Main body of a drone's arm-end motor unit; 5,000 a year. Datum: rotor axis at x = y = 0, unit's lowest plane at z = 0, arm toward +y.

- **Motor:** 39 mm foot on z = 30, 24 mm pilot 1.2 mm deep, four M4 from below on a 30 mm circle at 45°. A turning screw head hangs to z = 27.2. Three 4.8 mm grommet holes at radius 15.4, at 0, 90 and 180°.
- **Rotor:** 70 mm across, from z = 31.5 up.
- **Cover from below:** 67.4 mm wide, y = −22.4 to 40.6; M3 at (±22.9, −16.4) and (±16.1, 34.6); columns stop at z = 21; 2 mm O-ring between z = 13.5 and 15.
- **Lamp:** lens 29 mm wide, y = −42 to −24.2, under a face at z = 19.4; M2 for it at (±11, −34.5), for the board at (±5.5, −30.4); wires to the controller.
- **Arm:** 30 mm tube, axis z = 19.5, from y = 46.7 to 82; clamp half on four M4 at x = ±21, y = 51 and 74; M4 lock screw from above at y = 62.5.
- **Loads:** 110 N up, 3.4 N m about the rotor axis.
- **Environment:** chemical mist, hosing; controller and lamp stay dry.

Two dry rooms, a motor deck and half a tube clamp have to hold together under 110 N. One A380 die casting does this without joints between them, and 5,000 a year carries the die. Outer walls lean 1° and most of the core's walls 2°.

The deck is 2.5 mm thick, and 3.5 mm under the motor's foot. A closed cup, 14 mm across with its floor at z = 26.5, clears the turning screw head by 0.7 mm and keeps water from the bearing out of the controller's room.

The saddle has a 3.5 mm wall round the tube. At the front clamp screws the thrust makes 110 N × 51 mm = 5.6 N m; over about 460 mm³ for the half ring alone that is 12 MPa.

The O-ring's ledge and the stop pads are machined, because a cast face would not hold the seal's 1.5 mm gap; the motor face is machined too. A slanted 3.5 mm drilling takes the lamp's wires to the controller.

The model, in CadQuery:

```python
"""Housing."""

from math import cos, radians, sin, sqrt, tan
import cadquery as cq

PITCH = {2: 0.4, 2.5: 0.45, 3: 0.5, 4: 0.7}
CLEARANCE = {2: 2.4, 2.5: 2.7, 3: 3.4, 4: 4.5}
LEAD_IN = 0.3
BASE_R, DECK_Z, RIM_Z, DECK_T, EDGE_R = 35, 30, 12, 2.5, 0.5
DRAFT = 1  # outer walls lean by this much
CORE_DRAFT, CAST_FILLET = 2, 0.8
NOSE_R, NOSE_Z, NOSE_FLAT, NOSE_CORNER = 42, 24.5, 25.5, 4
VEE_X = 15
VEE_Z = 7
VEE_ANGLE = 12.5
TAIL_FLAT, REAR_Y = 21.5, 42.5
REBATE_R, REBATE_FRONT, REBATE_REAR, LEDGE_Z, LEDGE_W = 33.9, -22.6, 40.8, 15, 2.5  # the ledge is milled for the cover's O-ring
CHIN_WALL = 2
MOTOR_PAD_D, MOTOR_PAD_Z, CUP_D, CUP_Z = 39, 26.5, 14, 26.5
BOSS_D, SMALL_BOSS_D = 6, 4.8
STOP_Z, STOP_RISE = 21, 0.6  # milled pads on which the cover's columns stop
TUBE_D, TUBE_Z, SADDLE_R, TAIL_Y, PINCH = 30, 19.5, 18.5, 82, 0.5
CLAMP_X = 21
CLAMP_YS = (51, 74)
EAR_D = 9
EAR_H = 9
FLANGE_T = 2.5
LOCK_Y, LOCK_Z = sum(CLAMP_YS) / 2, 40.5  # an M4 screw enters a 4.1 mm hole in the top of the tube: it sets the motor upright and locks it on the arm
SPLIT_Z = TUBE_Z + PINCH / 2
CLAMP_SCREWS = [(side * CLAMP_X, y) for y in CLAMP_YS for side in (-1, 1)]
COVER_SCREWS = [(side * x, y) for x, y in ((22.9, -16.4), (16.1, 34.6)) for side in (-1, 1)]
LENS_W = 29
LENS_REAR = -24.2
LENS_WALL = 2
LENS_PLAY = 0.2
LENS_SCREW_X = 11
LENS_SCREW_Y = -34.5
ROOF_Z = 19.4
LAMP_SCREW_X = 5.5
LAMP_SCREW_Y = -30.4
LAMP_HOLE_D, LAMP_HOLE_AT, LAMP_HOLE_TILT, LAMP_HOLE_DEPTH = 3.5, (0, -26, 22.2), 22, 7.6
LENS_SCREWS = [(side * LENS_SCREW_X, LENS_SCREW_Y) for side in (-1, 1)]
LAMP_SCREWS = [(side * LAMP_SCREW_X, LAMP_SCREW_Y) for side in (-1, 1)]
GROMMET_HOLE_D = 4.8
PILOT_D = 24
PILOT_DEPTH = 1.4
MOTOR_PCD = 30
SEAT_HOLE_R = 15.4
QUARTERS = (0, 90, 180, 270)
PHASE_ANGLES = QUARTERS[:3]


def polar(r, angle):
    return r * cos(radians(angle)), r * sin(radians(angle))


def lean(height, angle):
    return height * tan(radians(angle))


def profile(points):
    """A closed outline; a point with a third number is a corner of that radius."""
    outline = cq.Sketch().polygon([p[:2] for p in [*points, points[0]]])
    for x, y, radius in (p for p in points if len(p) == 3):
        outline = outline.vertices(cq.selectors.NearestToPointSelector((x, y, 0))).fillet(radius).reset()
    return outline


def turned(points):
    """A half section, revolved about the z axis."""
    return cq.Workplane("XZ").placeSketch(profile(points)).revolve()


def across(points, half_width):
    """An outline seen from the side, extruded to both sides of the middle."""
    return cq.Workplane("YZ").placeSketch(profile(points)).extrude(half_width, both=True)


def prism(plan, z, height, taper):
    return cq.Workplane("XY", origin=(0, 0, z)).placeSketch(plan).extrude(height, taper=taper)


def flared(plan, z, height):
    """A column that widens upwards by the core's draft; plan(grow) is its outline, grown by so much."""
    top = plan(lean(height, CORE_DRAFT)).moved(cq.Location((0, 0, height)))
    return cq.Workplane("XY", origin=(0, 0, z)).placeSketch(plan(0), top).loft(ruled=True)


def discs(places, d, z):
    return cq.Workplane("XY", origin=(0, 0, z)).pushPoints(places).circle(d / 2)


def copies(solid, places, z):
    return cq.Workplane("XY", origin=(0, 0, z)).pushPoints(places).eachpoint(lambda loc: solid.moved(loc), True)


def cones(places, r0, r1, z, height):
    return copies(cq.Solid.makeCone(r0, r1, height), places, z)


def above(z):
    return cq.Workplane("XY", origin=(0, 0, z)).box(200, 200, 50, centered=(True, True, False))


def rounded_rectangle(x0, x1, y0, y1, corner):
    return profile([(x0, y0, corner), (x1, y0, corner), (x1, y1, corner), (x0, y1, corner)])


def base_plan(r, rear, front=None, corner=3):
    """Plan of the base: round flanks of radius r, with flats that run to the rear wall and to the nose arc, or to a straight front."""
    fore, aft = polar(r, -NOSE_FLAT), polar(r, TAIL_FLAT)
    nose_r = r + NOSE_R - BASE_R
    front_y = front or fore[1] - sqrt(nose_r**2 - r**2) * cos(radians(NOSE_FLAT))
    front_x, rear_x = fore[0] + lean(front_y - fore[1], NOSE_FLAT), aft[0] - lean(rear - aft[1], TAIL_FLAT)
    outline = (
        cq.Workplane("XY")
        .moveTo(front_x, front_y)
        .lineTo(*fore)
        .threePointArc((r, 0), aft)
        .lineTo(rear_x, rear)
        .lineTo(-rear_x, rear)
        .lineTo(-aft[0], aft[1])
        .threePointArc((-r, 0), (-fore[0], fore[1]))
        .lineTo(-front_x, front_y)
    )
    if not front:
        outline = outline.threePointArc((0, -nose_r), (front_x, front_y))
    return cq.Sketch().face(outline.close().val()).vertices("<Y or >Y").fillet(corner).reset()


def rebate_plan(inset):
    """The outline of the cover's rebate, so far inside it."""
    return base_plan(REBATE_R - inset, REBATE_REAR - inset, REBATE_FRONT + inset, max(5 - inset, 1))


def corner_plan(place, walls, r):
    """A column of radius r round a cover screw, which runs out square to both walls of its corner."""
    x, y = place
    points = [(x, y, 0)] + [(x + dx, y + dy, 0) for dx, dy in (polar(BOSS_D, angle) for angle in walls)]
    return cq.Sketch().face(cq.Wire.makePolygon(points, close=True).offset2D(r)[0])


def vee_z(x):
    return VEE_Z + lean(abs(x) - VEE_X, VEE_ANGLE)


def chin_y(z):
    """The back of the chin, which hangs below the rim ahead of the cover."""
    return REBATE_FRONT - 0.2 + lean(z - RIM_Z, CORE_DRAFT)


def rear_y(z):
    return REAR_Y - lean(abs(z - SPLIT_Z), DRAFT)


def underside():
    """What lies above the base's vee, seen from the nose."""
    return profile([(0, vee_z(0)), (45, vee_z(45)), (45, 40), (-45, 40), (-45, vee_z(45))])


def lamp_plan(half_width, rear, nose_r, corner):
    return (
        cq.Sketch()
        .push([(0, rear - 15)])
        .rect(2 * half_width, 30)
        .reset()
        .circle(nose_r, mode="i")
        .vertices()
        .fillet(corner)
        .reset()
    )


def blind_thread(d, depth):
    """The room of a blind thread that runs up from z = 0: its depth at the major diameter, three pitches more of the drilled hole, and the drill's point."""
    core, drilled = (d - PITCH[d]) / 2, depth + 3 * PITCH[d]
    return turned([(0, 0), (d / 2, 0), (d / 2, depth), (core, depth), (core, drilled), (0, drilled + lean(core, 20))])


MOTOR_SCREWS = [polar(MOTOR_PCD / 2, 45 + 90 * k) for k in range(4)]
PHASE_HOLES = [polar(SEAT_HOLE_R, angle) for angle in PHASE_ANGLES]
HOUSING_THREADS = [(3, 5.5, STOP_Z, COVER_SCREWS), (2, 5, ROOF_Z, LENS_SCREWS + LAMP_SCREWS)]  # size, depth, mouth, places


def nose_bevel(inset=0.0):
    """What the cone on the nose takes away."""
    slope = (DECK_Z - NOSE_Z) / (NOSE_R - BASE_R)
    top = DECK_Z - inset * sqrt(1 + slope**2)
    edge_r = NOSE_R + 0.05
    edge_z = top - (edge_r - BASE_R) * slope
    section = [(BASE_R - 5, top + 5 * slope), (edge_r, edge_z, 1.5), (edge_r, edge_z - 1.5), (50, edge_z - 1.5), (50, top + 5 * slope)]
    return cq.Workplane("XZ").placeSketch(profile(section)).revolve(180, (0, 0, 0), (0, -1, 0))


def saddle(start, ear_h):
    """Outside of a clamp half, above its split face at z = 0: shell, flanges and four ears."""
    ends = [(start, -1), (TAIL_Y, -1), (TAIL_Y - lean(SADDLE_R + 1, DRAFT), SADDLE_R), (start + lean(SADDLE_R + 1, 8 if start < REAR_Y else DRAFT), SADDLE_R)]
    flanges = rounded_rectangle(-CLAMP_X, CLAMP_X, max(start + 0.1, REAR_Y - 1.5), TAIL_Y - 0.1, 1)
    ears = (
        cq.Workplane("XY")
        .pushPoints([(0, y) for y in CLAMP_YS])
        .slot2D(2 * CLAMP_X + EAR_D, EAR_D)
        .extrude(ear_h, taper=CORE_DRAFT)
    )
    return (
        cq.Workplane("XZ", origin=(0, start, -PINCH / 2))
        .circle(SADDLE_R)
        .extrude(start - TAIL_Y)
        .intersect(across(ends, 30))
        .intersect(above(0))
        .union(prism(flanges, 0, FLANGE_T, DRAFT))
        .edges("|Y")
        .filter(lambda e: abs(e.Center().z - FLANGE_T) < 0.01 and abs(e.Center().x) < SADDLE_R)
        .fillet(CAST_FILLET)
        .union(ears)
    )


def tube_room(start):
    """The arm tube, seen from a clamp half's split face; its mouth has a lead-in."""
    r = TUBE_D / 2
    section = [(0, start), (r, start), (r, TAIL_Y - 1), (r + 0.7, TAIL_Y), (r + 0.7, TAIL_Y + 2), (0, TAIL_Y + 2)]
    return (
        cq.Workplane("XY", origin=(0, 0, -PINCH / 2))
        .placeSketch(profile(section))
        .revolve(360, (0, 0, 0), (0, 1, 0))
        .intersect(across([(start, 0), (TAIL_Y + 2, 0), (TAIL_Y + 2, 20), (start + lean(20, CORE_DRAFT), 20)], 20))
    )


def housing_rooms():
    """What the die's core forms from below: controller room, lamp room, chin pockets and tube seat."""
    ceiling = DECK_Z - DECK_T

    chamber = (
        prism(rebate_plan(-lean(LEDGE_Z - RIM_Z + 1, CORE_DRAFT)), RIM_Z - 1, LEDGE_Z - RIM_Z + 1, CORE_DRAFT)
        .union(prism(rebate_plan(LEDGE_W), LEDGE_Z, ceiling - LEDGE_Z, CORE_DRAFT))
        .faces(">Z")
        .edges()
        .fillet(1)
    )
    for place, walls in zip(COVER_SCREWS[1::2], ((-90, -NOSE_FLAT), (TAIL_FLAT, 90))):
        column = flared(lambda grow: corner_plan(place, walls, BOSS_D / 2 + 0.2 + grow), STOP_Z + STOP_RISE, DECK_Z - STOP_Z)
        chamber = chamber.cut(column).cut(column.mirror("YZ"))
    chamber = chamber.cut(cones(COVER_SCREWS, BOSS_D / 2, BOSS_D / 2 + lean(2 * STOP_RISE, CORE_DRAFT), STOP_Z, 2 * STOP_RISE))
    cup_r, cup_under = CUP_D / 2 + 2, CUP_Z - 2
    chamber = chamber.cut(turned([(0, cup_under), (cup_r - 0.5, cup_under, 1), (cup_r + 0.5, MOTOR_PAD_Z), (MOTOR_PAD_D / 2 - 0.3, MOTOR_PAD_Z), (MOTOR_PAD_D / 2 + 0.3, DECK_Z), (0, DECK_Z)]))

    boss_r, boss_h = SMALL_BOSS_D / 2 - 0.2, DECK_Z - ROOF_Z
    lamp_room = (
        prism(lamp_plan(LENS_W / 2 - LENS_WALL - 0.2, LENS_REAR - LENS_WALL, NOSE_R - LENS_WALL - 0.2, 1.5), ROOF_Z, ceiling - ROOF_Z, CORE_DRAFT)
        .faces(">Z")
        .edges()
        .fillet(CAST_FILLET)
        .cut(nose_bevel(2))
        .cut(cones(LAMP_SCREWS, boss_r, boss_r + lean(boss_h, CORE_DRAFT), ROOF_Z, boss_h))
    )
    for side in (-1, 1):
        x0, x1 = sorted((side * (LENS_SCREW_X - SMALL_BOSS_D / 2), side * LENS_W))
        y0, y1 = -NOSE_R - 3, LENS_SCREW_Y + SMALL_BOSS_D / 2
        lamp_room = lamp_room.cut(flared(lambda grow: rounded_rectangle(x0 - grow, x1 + grow, y0 - grow, y1 + grow, 2 + grow), ROOF_Z, boss_h))
    half = LENS_W / 2 + LENS_PLAY + lean(ROOF_Z - 4, DRAFT)
    for rear, top in ((LENS_REAR + LENS_PLAY + lean(ROOF_Z - 4, DRAFT), ROOF_Z), (REBATE_FRONT + 2, RIM_Z)):  # the lens's recess parts the chin in two
        lamp_room = lamp_room.union(prism(rounded_rectangle(-half, half, -NOSE_R - 4, rear, 1), 4, top - 4, DRAFT))

    inner, back = LENS_W / 2 + LENS_PLAY + CHIN_WALL, REBATE_FRONT - CHIN_WALL + 0.2
    plan = (
        base_plan(BASE_R - CHIN_WALL + 0.2, REAR_Y)
        .push([(inner + 15, back - 15)])
        .rect(30, 30, mode="i")
        .reset()
        .vertices("<X or >X")
        .fillet(1.2)
        .reset()
    )
    pocket = prism(plan, 6, ceiling - 6, CORE_DRAFT).cut(nose_bevel(2))
    return [chamber, lamp_room, pocket, pocket.mirror("YZ"), tube_room(REAR_Y).translate((0, 0, SPLIT_Z))]


def housing_casting():
    """The housing as it leaves the die, without the stock on its motor face, ledge and bosses."""
    low = 5
    body = (
        prism(base_plan(BASE_R + lean((DECK_Z + RIM_Z) / 2 - low, DRAFT), REAR_Y + 6, corner=NOSE_CORNER), low, DECK_Z - low, DRAFT)
        .faces(">Z")
        .edges()
        .fillet(EDGE_R)
        .cut(nose_bevel())
    )
    chin = (
        body.intersect(cq.Workplane("XZ").placeSketch(underside()).extrude(50))
        .edges()
        .filter(lambda e: e.Center().y < -1 and abs(e.Center().x) > 1 and abs(e.Center().z - vee_z(e.Center().x)) < 0.6)
        .fillet(EDGE_R)
        .intersect(across([(-50, 0), (chin_y(0), 0), (chin_y(RIM_Z + 1), RIM_Z + 1), (-50, RIM_Z + 1)], 40))
    )
    rear = [(rear_y(0), 0), (60, 0), (60, 40), (rear_y(40), 40), (REAR_Y, SPLIT_Z)]
    lock_h = LOCK_Z - TUBE_Z - TUBE_D / 2
    body = (
        body.intersect(above(RIM_Z))
        .faces("<Z")
        .edges()
        .fillet(EDGE_R)
        .union(chin)
        .cut(across(rear, 40))
        .union(saddle(BASE_R + 1, EAR_H).translate((0, 0, SPLIT_Z)))
        .union(cones([(0, LOCK_Y)], EAR_D / 2 + lean(lock_h, CORE_DRAFT), EAR_D / 2, LOCK_Z - lock_h, lock_h))
    )
    for room in housing_rooms():
        body = body.cut(room)
    return body.cut(turned([(0, CUP_Z), (CUP_D / 2, CUP_Z, 0.8), (CUP_D / 2 + 0.4, DECK_Z + 1), (0, DECK_Z + 1)]))


def lamp_hole():
    """The slanted drilling that takes the lamp's wires to the controller."""
    r = LAMP_HOLE_D / 2
    return (
        turned([(0, -2), (r, -2), (r, LAMP_HOLE_DEPTH), (0, LAMP_HOLE_DEPTH + lean(r, 31))])
        .rotate((0, 0, 0), (1, 0, 0), LAMP_HOLE_TILT - 90)
        .translate(LAMP_HOLE_AT)
    )


pilot_z = DECK_Z - PILOT_DEPTH
housing = (
    housing_casting()
    .cut(turned([(0, pilot_z), (PILOT_D / 2, pilot_z), (PILOT_D / 2, DECK_Z - LEAD_IN), (PILOT_D / 2 + 2 * LEAD_IN, DECK_Z + LEAD_IN), (0, DECK_Z + LEAD_IN)]))
    .cut(discs(MOTOR_SCREWS, CLEARANCE[4], DECK_Z).extrude(-5))
    .cut(discs(PHASE_HOLES, GROMMET_HOLE_D, DECK_Z).extrude(-5))
    .cut(cones(PHASE_HOLES, GROMMET_HOLE_D / 2, GROMMET_HOLE_D / 2 + 2 * LEAD_IN, DECK_Z - LEAD_IN, 2 * LEAD_IN))
    .cut(discs(CLAMP_SCREWS, 4, SPLIT_Z).extrude(EAR_H))
    .cut(discs([(0, LOCK_Y)], 4, LOCK_Z).extrude(TUBE_Z - LOCK_Z))
)
for d, depth, z, places in HOUSING_THREADS:
    housing = housing.cut(copies(blind_thread(d, depth).val(), places, z))
housing = housing.cut(lamp_hole())

result = housing
```
